The left wing of a toy rover folds over the deck and carries a smaller leaf. Axes in mm: the wing's hinge is y, x points outward, z up.

- Deck clips with 2.3 seats, open upward, stand at y 2.05 to 13.65 and 31.45 to 43.05. Each should be spread by 0.2.
- Level, the wing rests 2.2 below the hinge on two deck arms, 3 wide, at y 16.25 and 28.85, x 3.8 to 8.4. Near the hinge they leave 3.15 below it.
- The leaf's hinge starts at x 49.2, y 43.9 and runs toward -x, 78.6° from y. Its 2.0 bar is bare from 10.5 to 17.2 and 31.5 to 38.2 along that line. Its ears have a radius of 2.3, and its underside lies 2.2 below the bar.
- The leaf stops level, folds flat on the wing and stays anywhere against 0.3 mN·m.
- Folded, the wing must not cross the line from (40, -2) to (51, 43).
- Clear blue, sunproof; 100,000 a year.

Clear blue that survives play points to tinted polycarbonate, moulded in a polished tool. Plain polycarbonate yellows and turns brittle in the sun, so the grade must be UV-stabilised and its tint lightfast. The panel has a 1.6 mm skin inside a 2.2 mm rim, which stiffens it and shows as a frame.

Two 2.5 mm bars, each between two ears, spread the deck's 2.3 mm seats by the 0.2 asked for. The ears' radius of 3.0 mm clears the arms below.

The leaf's clips are harder, because polycarbonate cracks under steady stress and these stay spread for years. Each is a deep U, 7.4 mm down from the bar, with a 1.5 mm slit, so the same 0.2 mm of spread strains it less. Its lips are 0.35 mm, since soft jaws need more to catch on. They stand in the middle 30% of the clip's length, over a window, so the clip leaves the mould without a slide.

Two separate arms, 3 mm wide, reach under the leaf and stop it at level. The leaf's weight then doesn't lever the clips open.

CAD program (build123d, mm):

```python
"""Side wing left."""

import functools
import math
from build123d import *

WALL = 1.2
DRAFT, SHUT_OFF = 0.7, 3  # degrees: the usual draft, and that of steel that shuts on steel
LEAD_IN, FLOAT = 0.3, 0.15  # chamfers that guide a piece in; play to each side of what turns or slides, round a peg, and under a catch
PINCH, JAW_LIP = 0.2, 0.22  # jaws are drawn as moulded: the bar spreads them by PINCH, which gives the friction; each jaw's lip over its seat
WING_T, WING_SKIN, WING_RIM, WING_CORNER = 2.2, 1.6, 2, 1.6
BAR_D = 2.5
EAR_R = 3.0
EAR_T = 1.9
LEAF_FOOT = 7.4
LEAF_FLOOR = 1.5
CLIP_BLUNT, CLIP_CORNER = 0.35, 1  # a clip's flat top, under its half width, and its corners
LIP_SHARE = 0.4  # of a clip's length: the lips stand in its middle, over a window through its bottom
LEAF_SLIT, LEAF_LIP, LEAF_LIP_SHARE = 1.5, 0.35, 0.3  # polycarbonate cracks under steady stress, so a leaf's clips are softer than the deck's, with deeper lips
STOP_X, LEAF_STOP_X, LEAF_STOP_DROP, STOP_W, STOP_GAP = 8.5, 7.5, 5.2, 3, 1.1  # arms beside the clips, free of their jaws, on which each wing rests when level
WING_EDGE = 3.2
WING_OUTLINE = [(WING_EDGE, -6.8), (39.4, -1.6), (48.7, 41.2), (WING_EDGE, 50.4)]
WING_EARS = [(0, 13.8), (29.4, 43.2)]  # along the hinge; one bar runs through each group
LEAF_AT, LEAF_TURN, LEAF_EDGE = (49.2, 43.9, 0), 78.6, 2.6  # on its wing
LEAF_EARS = [(8.6, 17.2), (29.6, 38.2)]
LEAF_BAR_D, LEAF_CLIP_R, LEAF_EAR_R = 2.0, 1.9, 2.3
TOP = Plane.XY
FRONT = Plane.XZ
CUT, KEEP = Mode.SUBTRACT, Mode.INTERSECT


def outline(points, r=0.0):
    with BuildSketch() as sketch:
        area = sum(a[0] * b[1] - a[1] * b[0] for a, b in zip(points, [*points[1:], points[0]]))
        Polygon(*(points if area > 0 else points[::-1]), align=None)
        if r:
            fillet(sketch.vertices(), r)
    return sketch.sketch


def rect(u0, u1, v0, v1, r=0.0):
    return outline([(u0, v0), (u1, v0), (u1, v1), (u0, v1)], r)


def centred(u, v, width, height, r=0.0):
    return rect(u - width / 2, u + width / 2, v - height / 2, v + height / 2, r)


def disc(u, v, d):
    with BuildSketch() as sketch:
        with Locations((u, v)):
            Circle(d / 2)
    return sketch.sketch


def hood_outline(x0, x1, bottom, top, r):
    with BuildSketch() as sketch:
        add(rect(x0, x1, bottom, top))
        fillet(sketch.vertices().group_by(Axis.Y)[-1], r)
    return sketch.sketch


def inset(sketch, by):
    with BuildSketch() as smaller:
        add(sketch)
        offset(amount=-by, kind=Kind.INTERSECTION)
    return smaller.sketch


def both_sides(half):
    return [*half, *((-u, v) for u, v in half[::-1])]


def prism(sketch, plane, start, end, taper=0.0):
    """The sketch extruded from start to end; it narrows toward end by taper degrees."""
    base = plane.offset(start)
    with BuildPart(mode=Mode.PRIVATE) as body:
        extrude(base * sketch, amount=end - start, dir=plane.z_dir)
        if taper:
            walls = [face for face in body.faces() if abs(face.normal_at().dot(plane.z_dir)) < 0.5]
            draft(walls, base, taper if end > start else -taper)
    return body.part


def pad(sketch, plane, start, end, taper=0.0, mode=Mode.ADD):
    add(prism(sketch, plane, start, end, taper), mode=mode)


def pocket(sketch, plane, start, end, taper=0.0):
    pad(sketch, plane, start, end, taper, CUT)


def rod(a, b, d, tip_d=None):
    a, b = Vector(a), Vector(b)
    base = Plane(a, z_dir=b - a)
    return Solid.make_cone(d / 2, tip_d / 2, (b - a).length, base) if tip_d else Solid.make_cylinder(d / 2, (b - a).length, base)


def seat_r(bar):
    return (bar - PINCH) / 2


def lip_height(bar, catch=JAW_LIP):
    """Where a lip leaves the seat, from the bar's axis."""
    return math.sqrt(seat_r(bar) ** 2 - (seat_r(bar) - catch) ** 2)


def cradle(bar, reach, depth, slit):
    """The room at a clip's ends: a seat that pinches the bar and is open toward +v, and a slit to depth behind."""
    seat, slope = seat_r(bar), math.tan(math.radians(DRAFT))
    with BuildSketch() as sketch:
        Circle(seat)
        add(outline(both_sides([(seat, 0), (seat + reach * slope, reach)])))
        add(outline(both_sides([(slit / 2 - depth * slope, -depth), (slit / 2, reach / 2)]), min(0.4 * slit, 0.9)))
    return sketch.sketch


def jaws(bar, reach, back, catch):
    """The room in a clip's middle: a mouth between two lips that flares toward +v, and a window as wide as the seat behind."""
    seat, lip, land = seat_r(bar), seat_r(bar) - catch, lip_height(bar, catch) + LEAD_IN
    with BuildSketch() as sketch:
        Circle(seat)
        add(outline(both_sides([(lip, 0), (lip, land), (lip + 0.4 * (reach - land), reach)])))
        add(outline(both_sides([(seat, 0), (seat + back * math.tan(math.radians(DRAFT)), -back)])))
    return sketch.sketch


def lip_zone(width, length, back, reach):
    """The middle of a clip, which is length long at the bar; it narrows toward the mouth."""
    return prism(centred(0, 0, width, length + 2 * back * math.tan(math.radians(SHUT_OFF))), TOP, -back, reach, SHUT_OFF)


def clip_room(bar, length, lips, reach, depth, back, slit=None, catch=JAW_LIP):
    """The room in a clip about the y axis that opens toward +z. Nothing lies behind the lips, so it draws straight."""
    middle = lip_zone(4 * bar, lips, back, reach)
    with BuildPart(mode=Mode.PRIVATE) as room:
        pad(cradle(bar, reach, depth, slit or 2 * (seat_r(bar) - JAW_LIP)), FRONT, -length / 2, length / 2)
        add(middle, mode=CUT)
        with BuildPart():
            pad(jaws(bar, reach, back, catch), FRONT, -length / 2, length / 2)
            add(middle, mode=KEEP)
    return room.part


def gaps(ears):
    """The clips' places between the ears of a hinge."""
    return [(a + EAR_T + FLOAT, b - FLOAT) for group in ears for a, b in zip(group, group[1:])]


def stop_places(ears):
    """The middles of a hinge's two stop arms: between its groups of ears, or to either side of its only one."""
    off = STOP_GAP + STOP_W / 2
    return ears[0][-1] - FLOAT + off, ears[-1][0] + EAR_T + FLOAT - off


def clip(y0, y1, r, foot, parting):
    """An upright lug about the y axis with a blunt top, drafted both ways from parting."""
    flare = parting * math.tan(math.radians(DRAFT))
    plan = rect(-r - flare, r + flare, y0 - flare, y1 + flare)
    with BuildPart(mode=Mode.PRIVATE) as body:
        pad(hood_outline(-r, r, -parting, r - CLIP_BLUNT, CLIP_CORNER), FRONT, -y0, -y1)
        pad(plan, TOP, -parting, 0, DRAFT)
        if foot > parting + FLOAT:
            pad(plan, TOP, -parting, -foot, DRAFT)
    return body.part


def wing_clip_room(y0, y1, bar, r, foot, floor, share=LIP_SHARE, slit=None, catch=JAW_LIP):
    return Pos(0, (y0 + y1) / 2, 0) * clip_room(bar, y1 - y0 + 2 * FLOAT, share * (y1 - y0), r + 0.1, foot - floor, foot + 0.1, slit, catch)


def stop_arm(y, side_view, foot, parting, side=1):
    """An arm that passes under a wing's ear and rises to its underside, drafted both ways from parting."""
    plan = centred(0, y, 4 * STOP_X, STOP_W)
    with BuildPart(mode=Mode.PRIVATE) as arm:
        if parting > WING_T:
            pad(plan, TOP, -parting, -WING_T, DRAFT)
        if foot > parting + FLOAT:
            pad(plan, TOP, -parting, -foot, DRAFT)
        pad(outline([(side * x, z) for x, z in side_view]), FRONT, -y - STOP_W, -y + STOP_W, mode=KEEP)
    return arm.part


def hinge_place(at, turn, side):
    return Pos(side * at[0], at[1], at[2]) * Rot(0, 0, side * turn)


def panel(points, ears, bar, ear_r):
    """A rimmed panel with ears, and a bar between each two of them."""
    edge = points[0][0]
    with BuildPart(mode=Mode.PRIVATE) as body:
        pad(outline(points, WING_CORNER), TOP, -WING_T, 0)
        fillet(body.edges().filter_by(Plane.XY), 0.7)
        pocket(inset(outline(points), WING_RIM), TOP, 0, WING_SKIN - WING_T, 25)
        for group in ears:
            for y in group:
                pad(disc(0, 0, 2 * ear_r) + rect(0, edge + 1, -WING_T, 0), FRONT, -y, -y - EAR_T)
            add(rod((0, group[0] + 0.5, 0), (0, group[-1] + EAR_T - 0.5, 0), bar))
    return body.part


@functools.cache
def make_side_wing_left():
    with BuildPart() as wing:
        add(panel(WING_OUTLINE, WING_EARS, BAR_D, EAR_R))
        with Locations(hinge_place(LEAF_AT, LEAF_TURN, 1)):
            for y0, y1 in gaps(LEAF_EARS):
                pad(rect(-LEAF_EDGE - 1.2, -LEAF_CLIP_R + 0.3, y0, y1), TOP, -WING_T, -0.7)
                add(clip(y0, y1, LEAF_CLIP_R, LEAF_FOOT, WING_T / 2))
                add(wing_clip_room(y0, y1, LEAF_BAR_D, LEAF_CLIP_R, LEAF_FOOT, LEAF_FLOOR, LEAF_LIP_SHARE, LEAF_SLIT, LEAF_LIP), mode=CUT)
            under, root = -LEAF_EAR_R - FLOAT, -LEAF_EDGE - WING_RIM - 1
            side_view = [(root, -WING_T / 2), (-LEAF_EDGE, -WING_T / 2), (-LEAF_EDGE + 0.4, under), (LEAF_EDGE - 0.6, under), (LEAF_EDGE + 0.6, -WING_T), (LEAF_STOP_X, -WING_T), (LEAF_STOP_X - 0.1, -WING_T - WALL), (0, -LEAF_STOP_DROP), (root + 1.6, -LEAF_STOP_DROP)]
            for y in stop_places(LEAF_EARS):
                add(stop_arm(y, side_view, LEAF_FOOT, WING_T / 2))
    return wing.part


result = make_side_wing_left()
```
